When a marking robot's paint can is out, its suction lance needs somewhere to stand upright.

- The lance is 10 mm in diameter. A strainer 18 mm in diameter and 40 mm high sits on its foot.
- A rubber plug on the lance has its underside 319 mm above the strainer's foot, and must hang free.
- A return hose 10 mm in diameter passes through the same plug, 13 mm from the lance between centres. Its open end hangs 162 mm below the plug's underside, and goes into the holder with the lance.
- The holder stands in the outside corner of an aluminium side wall, where two upright faces meet at right angles, and is fixed there for good.
- A separate disc closes its foot and drains it.
- The lance is dropped in and pulled out by hand, often with wet paint on it.
- It should not lean more than about 10 degrees while the robot drives.
- Outdoor use; 400 a year.

A plain round tube does this with two saw cuts. I take 38 x 2 mm 6063, which welds to the aluminium wall where it touches the two faces.

Its bore is 34 mm. The 18 mm strainer then has 16 mm of play across, so it drops in without aiming and dried paint doesn't jam it. The lance and the return hose beside it are 13 + 10 = 23 mm across, which leaves them 11 mm of play; the hose ends 73 mm below the rim, well above the strainer.

The length is 230 mm. That leaves 89 mm of free lance below the plug. At worst the strainer rests against one side and the lance against the other at the rim: 8 + 12 = 20 mm over some 210 mm of height, or about 5 degrees of lean.

Both ends are square. The lower one takes the foot disc and the upper one is the mouth. There are no holes in the tube itself, since the disc does the draining.

The model, in OpenSCAD:

```openscad
// Parking tube.

$fn = 96;

TUBE_WALL = 2;
PARK_D = 38;
PARK_FOOT = 240;
PARK_TOP = 470;

eps = 0.01;

module tube(d, length, wall) {
    difference() {
        cylinder(d = d, h = length);
        translate([0, 0, -eps])
            cylinder(d = d - 2 * wall, h = length + 2 * eps);
    }
}

tube(PARK_D, PARK_TOP - PARK_FOOT, TUBE_WALL);
```
